Pupils start and stop their code with two keys on a controller. We need the cap that a finger touches, 40,000 a year.

Below it is a tact switch on a circuit board. Measured up from the board, its round plunger, 3.5 mm thick, ends at 11.0 mm and moves down 0.25 mm. The switch's body ends at 3.6. The cover above has its underside at 10.4 and its outer face at 12.0, with a 6.9 mm square opening centred on the plunger. The cap should stand a little out of the cover so that it can be found by touch. It must not fall out when the robot is turned over, and the closed cover must never hold the switch down. It is laid into the upturned cover before the board arrives.

A finger needs something to find, so the cap ends 1 mm above the cover, with its edge rounded by 0.5 mm. It is 6.5 mm square, which leaves 0.2 mm on each side of the opening, and it tapers slightly toward the top.

To stay in, it has a flange 8.2 mm square and 1.2 thick under the cover. This overlaps the opening by 0.65 mm on each side, and still by 0.45 when the cap sits to one side.

The flange's top is 0.5 mm below the cover. Tolerances in board and case can use up that gap before the cover presses the switch.

A blind 3.7 mm bore, 2.3 deep, sits loosely on the plunger and centres the cap, so it needs no guide of its own. ABS is enough for finger loads, and the gate hides at the flange.

CAD program (CadQuery, mm):

```python
"""Button. It sits loosely on the switch's plunger; its flange keeps it under the cover.

z = 0 is the flange's underside, 8.7 mm above the board. CASE_HIGH, CASE_SEAM and BUTTON_Z are heights above
the controller's underside; the board's top lies at CASE_SEAM, and PLUNGER_TOP is measured from there.
"""

import cadquery as cq

EDGE = 0.5                      # radius on the edge of the top face
SHELL = 1.2
RUN = 0.2
CASE_HIGH = 24
CASE_SEAM = 12
CASE_SKIN = 1.6
BUTTON = 6.5
BUTTON_FLANGE = 8.2
BUTTON_PROUD = 1
BUTTON_GAP = 0.5                # flange to cover, so that the cover never presses the switch
PLUNGER = 3.5
PLUNGER_TOP = 11

BUTTON_Z = CASE_HIGH - CASE_SKIN - BUTTON_GAP - SHELL

button = (
    cq.Workplane("XY")
    .placeSketch(cq.Sketch().rect(BUTTON_FLANGE, BUTTON_FLANGE).vertices().fillet(1.5))
    .extrude(SHELL)
    .faces(">Z").workplane()
    .placeSketch(cq.Sketch().rect(BUTTON, BUTTON).vertices().fillet(1))
    .extrude(CASE_HIGH + BUTTON_PROUD - BUTTON_Z - SHELL, taper=1)
    .faces(">Z").edges().fillet(EDGE)
    .faces("<Z").workplane()
    .hole(PLUNGER + RUN, CASE_SEAM + PLUNGER_TOP - BUTTON_Z)
)

result = button
```
